Two parallel rods, 95 mm apart, keep an actuator's tool plate from turning. Each is fixed to the plate and slides in two ball bushings of 13 mm bore.

Measure back from the plate's rear face with the actuator at home. The bushings lie from 19.5 to 51.5 mm and from 66 to 98 mm. The plate then moves up to 202 mm forwards, and the rod must still fill both. The plate has a pocket 13.2 mm wide and 2 mm deep for the rod's end; an M6 screw comes through it and reaches 12.5 mm beyond the pocket's floor.

Twist puts 34 N sideways on each rod at the plate. At 200 mm of travel it may give way by 0.8 mm there. Speed is up to 500 mm/s in dry indoor air. We use 3,000 a year.

Balls run on this surface, so it has to be hard and ground. Chromed, induction-hardened shafting comes that way, and only needs cutting, facing and a thread in its soft core.

At full travel the bushings' centres are 235.5 and 282 mm behind the plate. Counted as free to tilt at the plate, a 13 mm rod then bends 34 × 235.5² × 282 / (3 × 206,000 × 1,402) = 0.61 mm, inside the 0.8 mm. The stress at the front bushing is 34 × 235.5 / 216 = 37 MPa.

The length is 321 mm: 2 mm in the pocket and 319 mm behind the plate. At the far end of travel the rear bushing ends 300 mm behind the plate, so 19 mm of rod still stands out.

The front end has an M6 thread 14 mm deep, 1.5 mm more than the screw needs. Both ends have 0.5 mm chamfers, so that the rod enters the bushings without knocking balls out.

The part in build123d (millimetres):

```python
"""Guide rod. z runs back from its front end, which sits on the pocket's floor, 2 mm ahead of the plate's rear face."""

import math
from build123d import *

LEAD_IN = 0.5
DRILL_POINT = 140  # degrees
PITCH = {3: 0.5, 4: 0.7, 5: 0.8, 6: 1, 8: 1.25}  # ISO 261 coarse
GUIDE_ROD_D = 13
GUIDE_ROD_L = 321
GUIDE_ROD_TAP = 14


def tan(degrees):
    return math.tan(math.radians(degrees))


def stepped(*steps, start=0):
    """Half the section of a round piece or bore: each step is (diameter, z where it ends)."""
    points, z = [(0, start)], start
    for d, end in steps:
        points += [(d / 2, z), (d / 2, end)]
        z = end
    with BuildSketch(Plane.XZ) as section:
        with BuildLine():
            Polyline(*points, (0, z), close=True)
        make_face()
    return section.sketch


def blind_hole(*steps):
    """A hole along -z that ends in the drill's point: each step is (diameter, depth)."""
    d, depth = steps[-1]
    with BuildPart() as hole:
        revolve(stepped(*[(d, -depth) for d, depth in steps]), Axis.Z)
        with Locations(Plane.XY.offset(-depth).reverse()):
            Cone(d / 2, 0, d / 2 / tan(DRILL_POINT / 2), align=(Align.CENTER, Align.CENTER, Align.MIN))
    return hole.part


def core_depth(d, depth):
    return depth + 2 * PITCH[d]


def tapped_hole(d, depth):
    return blind_hole((d, depth), (d - PITCH[d], core_depth(d, depth)))


def rims(builder, *circles):
    """The round edges square to z that have these (diameter, z)."""
    edges = builder.edges().filter_by(GeomType.CIRCLE)
    return [e for e in edges if any(abs(2 * e.radius - d) < 1e-3 and abs(e.arc_center.Z - z) < 1e-3 for d, z in circles)]


def front_face(z=0):
    return Plane((0, 0, z), x_dir=(1, 0, 0), z_dir=(0, 0, -1))


with BuildPart() as rod:
    revolve(stepped((GUIDE_ROD_D, GUIDE_ROD_L)), Axis.Z)
    chamfer(rims(rod, (GUIDE_ROD_D, 0), (GUIDE_ROD_D, GUIDE_ROD_L)), LEAD_IN)
    with Locations(front_face()):
        add(tapped_hole(6, GUIDE_ROD_TAP), mode=Mode.SUBTRACT)

result = rod.part
```
